Design the carrier for a belt idler that a fitter can pull tight and lock. A robot has two, so 600 a year.

Datum: idler axis at x = 0, mounting face at z = 0, belt running toward +x.

- Idler: 24 mm over its flanges, from z = 0.5 to 18.5, on a pin 5.03 mm in diameter that enters from above it.
- Belt centre at z = 9.5. Its two runs together pull 250 N toward +x.
- Two M4 threads in the mounting face at x = -27, y = ±7.5.
- An M4 adjusting screw arrives from -x along the belt's centre line and pulls the carrier.
- Adjustment of at least 2 mm each way.
- Room: a channel 27 mm wide and 25 mm deep, open toward -x as far as x = -45.

The idler fills the channel almost to its floor, so I hold it from above. The carrier is a block with an arm over the roller, milled in one piece from 6061 and 25 mm wide. The arm starts at z = 19.5, 1 mm above the idler, and is 5 mm thick, which ends 0.5 mm inside the channel.

The pin is pressed into a 5 mm hole. The belt pulls 12.5 mm below the arm's middle: 250 x 12.5 = 3,125 N mm. Across the hole, 20 mm of width remain, so the stress is 3,125 / (20 x 5² / 6) = 38 MPa, well within 6061-T6.

The foot is 17 mm high and stops 2 mm short of the idler's flange. Two 4.5 mm slots let it move 2.5 mm each way. The M4 thread for the adjusting screw sits at z = 9.5, level with the belt, so tightening doesn't tip the block. It runs between the slots with over 3 mm of metal on each side.

The part in CadQuery (millimetres):

```python
"""Tensioner. The idler hangs from its arm; a jack screw draws it along its slots"""

import cadquery as cq

PITCH = {3: 0.5, 4: 0.7, 5: 0.8, 6: 1, 8: 1.25, 12: 1, 16: 1}
CLEARANCE = {3: 3.4, 4: 4.5, 5: 5.5, 6: 6.6, 8: 9}
LEAD_IN = 0.5

TENSIONER_X, TENSIONER_H, TENSIONER_SCREWS, JACK_Z = (-40, -14), 24.5, [(-27, -7.5), (-27, 7.5)], 9.5
Y_GROOVE = 19.5


def slots(w, travel, points, depth):
    """Slots that let a screw go so far to each side."""
    return cq.Workplane("XY").pushPoints(points).slot2D(2 * travel + w, w).extrude(depth)


def tapped(m, point, depth):
    """A blind thread, with the tap drill's hole three pitches deeper."""
    thread = cq.Workplane("YZ", origin=point).circle(m / 2).extrude(depth)
    drill = cq.Workplane("YZ", origin=point).circle((m - PITCH[m]) / 2).extrude(depth + 3 * PITCH[m])
    return thread.union(drill)


part = (
    cq.Workplane("XZ")
    .polyline([
        (TENSIONER_X[0], 0), (TENSIONER_X[1], 0), (TENSIONER_X[1], Y_GROOVE), (7, Y_GROOVE),
        (7, TENSIONER_H), (-20, TENSIONER_H), (-20, 17), (TENSIONER_X[0], 17),
    ])
    .close()
    .extrude(12.5, both=True)
)
part = part.cut(slots(CLEARANCE[4], 2.5, TENSIONER_SCREWS, TENSIONER_H))

# A bore with its lead-in.
part = part.cut(cq.Workplane("XY", origin=(0, 0, Y_GROOVE)).circle(5 / 2).extrude(TENSIONER_H - Y_GROOVE))
part = part.edges(
    cq.selectors.BoxSelector((-3, -3, Y_GROOVE - 1), (3, 3, Y_GROOVE + 1), boundingbox=True)
).chamfer(LEAD_IN)

part = part.cut(tapped(4, (TENSIONER_X[0], 0, JACK_Z), 12))

result = part
```
